A crop-spraying drone stands on four legs, each splayed outward by 19°, and in a hard landing on one side a leg takes 440 N straight up at its foot. Measured up the leg from the skid's axis, its lower end rests on a shoulder at 12 mm in a 20 mm clamp; a 20 mm collar carrying the tank grips it at 217 mm; and it enters a 20.1 mm socket at 382 mm, stopping against the floor at 408.7 mm, with an M3 cross bolt, parallel to the skid, at 392.7 mm. Yearly quantity: 2,000, used outdoors in spray.

The clamps and socket want a plain 20 mm round, so the leg is drawn tube in aluminium 6061-T6, sawn square to 396.7 mm. What remains to choose is the wall.

The splay turns 440 N into 143 N across the leg. Over the 382 mm from the skid's axis to the socket that bends it with 55 N m, taking it as free and ignoring any help from the tank. A 1.5 mm wall gives a section modulus of 375 mm³, so 146 MPa. A 1 mm wall would see about 200 MPa, too close to yield for a tube that will also collect dents.

The only machining is one 3.4 mm cross hole, 16 mm from the upper end. It runs parallel to the skid, so it sits at the sides of the tube, where bending stress is lowest, and the socket surrounds it. Black lacquer protects the outside.

The part in CadQuery (millimetres):

```python
"""Leg. It runs along z from its lower end at z = 0, which lies 12 mm up the leg from the skid's axis."""

import math
import cadquery as cq

ARM_Z = 443
CLEAR = {3: 3.4, 4: 4.5, 5: 5.5}  # clearance holes
PLATE_T = 3
CLAMP_H = 20.5
PLATE_Z = CLAMP_H + PLATE_T
LEG_D = 20
LEG_WALL = 1.5
SPLAY = 19
SKID_D = 18
CUSHION_D = 34
SKID_Z = CUSHION_D / 2
LEG_RISE = (ARM_Z - PLATE_Z - SKID_Z) / math.cos(math.radians(SPLAY))
SOCKET_FLOOR = 17
SOCKET_BOLT = 33
LEG_FROM, LEG_TO = SKID_D / 2 + 3, LEG_RISE - SOCKET_FLOOR

bolt_hole = (
    cq.Workplane("YZ")
    .center(0, LEG_RISE - SOCKET_BOLT - LEG_FROM)
    .circle(CLEAR[3] / 2)
    .extrude(LEG_D, both=True)
)

result = (
    cq.Workplane("XY")
    .circle(LEG_D / 2)
    .circle(LEG_D / 2 - LEG_WALL)
    .extrude(LEG_TO - LEG_FROM)
    .cut(bolt_hole)
)
```
